A fabric bellows closes the gap under the moving column of a dental cart. Its lowest fold needs something flat to sit on, and has to peel off by hand when the lift is serviced.

Take the middle of the cabinet wall's foot as datum, X away from the wall, Y sideways. The fold is three-sided and open toward the wall. It is 15 mm wide, and its outer edges lie at X 113 and Y ±176. Below is a steel base plate, which ends at X 115 and Y ±175 and has M4 threads at X 92, Y ±75 and at X 60, Y ±154. Inside stand the lift's gussets, out to X 85, and its upright, out to Y ±144. The bellows pulls with a few newtons. The floor around it is mopped. 30 a year.

The bellows weighs little, so this is a flat seat and not a structure: 2 mm 5052 sheet, laser-cut and powder coated. Aluminium doesn't rust where mop water collects.

The shape is a U, open toward the wall as the fold is. Its outer edges are at X 113 and Y ±175, so it stays on the base plate.

All three legs are 27 mm wide, nearly all the room there is: the inner edges pass the gussets by 1 mm and the upright by 4 mm. That width lets the fold and the screws lie side by side. The fold's tape takes the outer 15 mm at the front and 14 mm at the sides, where the fold overhangs the frame by 1 mm. The M4 heads sit just inside it, about 2 mm clear at the front and 3 mm at the sides, so the tape lies flat and the bellows comes off without touching a screw.

The holes are 4.5 mm, and all corners have a 2 mm radius.

The part in build123d (millimetres):

```python
"""Bellows frame. X and Y are the brief's; Z counts from the floor, so the wall's foot and the base plate's top lie at 133."""

import math
from build123d import *

CAB_HALF = 175
BASE_TOP = 133
COLUMN_BACK = 2
PLEAT_OUT = (113, 176)
FRAME_SCREWS = [(92, -75), (92, 75), (60, -154), (60, 154)]
CUT = Mode.SUBTRACT
CLEAR = {2: 2.4, 2.5: 2.9, 3: 3.4, 4: 4.5, 5: 5.5, 6: 6.6, 8: 9}
Z = Vector(0, 0, 1)
STANDING = (Align.CENTER, Align.CENTER, Align.MIN)


def facing(spot, way):
    return Plane(origin=tuple(Vector(spot)), z_dir=tuple(Vector(way))).location


def posts(spots, way, d, length, mode=Mode.ADD):
    with Locations(*[facing(s, way) for s in spots]):
        Cylinder(d / 2, length, align=STANDING, mode=mode)


def holes(spots, way, d, depth):
    posts(spots, way, d, depth, CUT)


def broken(points):
    """The corners of an outline; a third number chamfers that corner."""
    out = []
    for k, p in enumerate(points):
        if len(p) == 2:
            out.append(p)
            continue
        for q in (points[k - 1], points[(k + 1) % len(points)]):
            share = p[2] / math.dist(p[:2], q[:2])
            out.append((p[0] + (q[0] - p[0]) * share, p[1] + (q[1] - p[1]) * share))
    return out


def outline(points, plane=Plane.XY, radius=0):
    with BuildSketch(plane) as sketch:
        with BuildLine():
            Polyline(*broken(points), close=True)
        make_face()
        if radius:
            fillet(sketch.vertices(), radius)
    return sketch.sketch


def u_shape(x, y, width, mouth=COLUMN_BACK):
    """Three sides of a frame, from its mouth to its back at x."""
    inner = x - math.copysign(width, x - mouth)
    return [(mouth, -y), (x, -y), (x, y), (mouth, y), (mouth, y - width), (inner, y - width), (inner, width - y), (mouth, width - y)]


with BuildPart() as part:
    extrude(outline(u_shape(PLEAT_OUT[0], CAB_HALF, 27), Plane.XY.offset(BASE_TOP), 2), 2, dir=Z)
    holes([(x, y, BASE_TOP) for x, y in FRAME_SCREWS], Z, CLEAR[4], 2)

result = part.part
```
